- A quadcopter needs a fender across the front or rear of each rotor, from the fuselage's corner to a guard post.
- Datum: the M3 screw at the fuselage's corner. x runs sideways, y away from the fuselage's end.
- The guard post, also M3, is at (129.5, 57).
- It leaves the corner at 45° through a notch 13 mm wide and 2.3 mm high, and must slide out through it.
- The rotor turns about (93, -26) with a radius of 76 mm, at another height. In plan the part should still stay outside that circle.
- Nothing may reach beyond y = 70.
- A table edge may push it toward the rotor with 40 N anywhere along its length. It must spring back.
- Used at four corners and two levels: 1,600 a year.

Springing back after a knock, and staying clear of the rotor meanwhile, calls for a sheet that is both springy and stiff, so this is glass-epoxy, routed from 2 mm sheet under dust extraction. The edges are sanded, since cut glass fibres prick.

The strip is 10 mm wide. It leaves the corner at 45°, as the notch asks, and turns at (57, 57) to run straight to the post. Its inner edge then passes 2 mm outside the rotor's circle. A straight line between the two screws would cut across that circle.

At worst 40 N acts midway: 40 × 129.5 ÷ 4 = 1,295 N mm on 33 mm³, or 39 MPa, against a strength near 300.

Clear polycarbonate is tougher, but the strip would be too limp for 40 N. Even with both ends clamped it would tip out of its plane at 26.6 × √(15,300 × 19,600) ÷ 129.5² = 27.5 N, where the two figures under the root are its sideways bending and its twisting stiffness in N mm². It would also bow in by about 5 mm, past the 2 mm left to the rotor's circle. Glass-epoxy of the same 2 mm, which passes the notch, is nearly nine times as stiff in bending and over four times in twisting, so it holds beyond 100 N and bows by some 0.5 mm.

The eye at the fuselage is 12 mm across, to pass the notch. The one at the post is 14. With no countersink or marked face, the flat part can be turned over, so one shape fits left and right, front and rear.

CAD program (CadQuery, mm):

```python
"""Bumper. A glass-epoxy strip from a corner of the fuselage to the corner post."""

import cadquery as cq

MOTOR_X, MOTOR_Y = 119, 92.5
BUMPER_T = 2
M3_CLEAR = 3.3
INSIDE_R = 1.6  # inside corners of cut sheets
END_SCREW_X, END_SCREW_Y = 26, 118.5
STRIP_W = 10
POST_DX, POST_DY = 36.5, 83  # from the motor's axis
POST_X = MOTOR_X + POST_DX
POST_Y = MOTOR_Y + POST_DY
EYE_D = 14
SMALL_EYE_D = 12


def strip_outline(line):
    """A strip STRIP_W wide along a bent line, with mitred corners."""
    points = [cq.Vector(*p) for p in line]
    ways = [(b - a).normalized() for a, b in zip(points, points[1:])]
    left, right = [], []
    for point, before, after in zip(points, ways[:1] + ways, ways + ways[-1:]):
        across = cq.Vector(-before.y - after.y, before.x + after.x) * (STRIP_W / 2 / (1 + before.dot(after)))
        left.append(point + across)
        right.append(point - across)
    return [(p.x, p.y) for p in right + left[::-1]]


rise = POST_Y - END_SCREW_Y
line = [(0, 0), (rise, rise), (POST_X - END_SCREW_X, rise)]

small_eye = cq.Workplane("XY").circle(SMALL_EYE_D / 2).extrude(BUMPER_T)
eye = cq.Workplane("XY").center(*line[-1]).circle(EYE_D / 2).extrude(BUMPER_T)

bumper = (
    cq.Workplane("XY")
    .polyline(strip_outline(line))
    .close()
    .extrude(BUMPER_T)
    .union(small_eye)
    .union(eye)
    .edges("|Z")
    .edges(cq.selectors.BoxSelector((-20, -20, -1), (line[-1][0], rise + 20, BUMPER_T + 1)))
    .fillet(INSIDE_R)
    .faces(">Z")
    .workplane(origin=(0, 0, BUMPER_T))
    .pushPoints([line[0], line[-1]])
    .hole(M3_CLEAR)
)

result = bumper
```
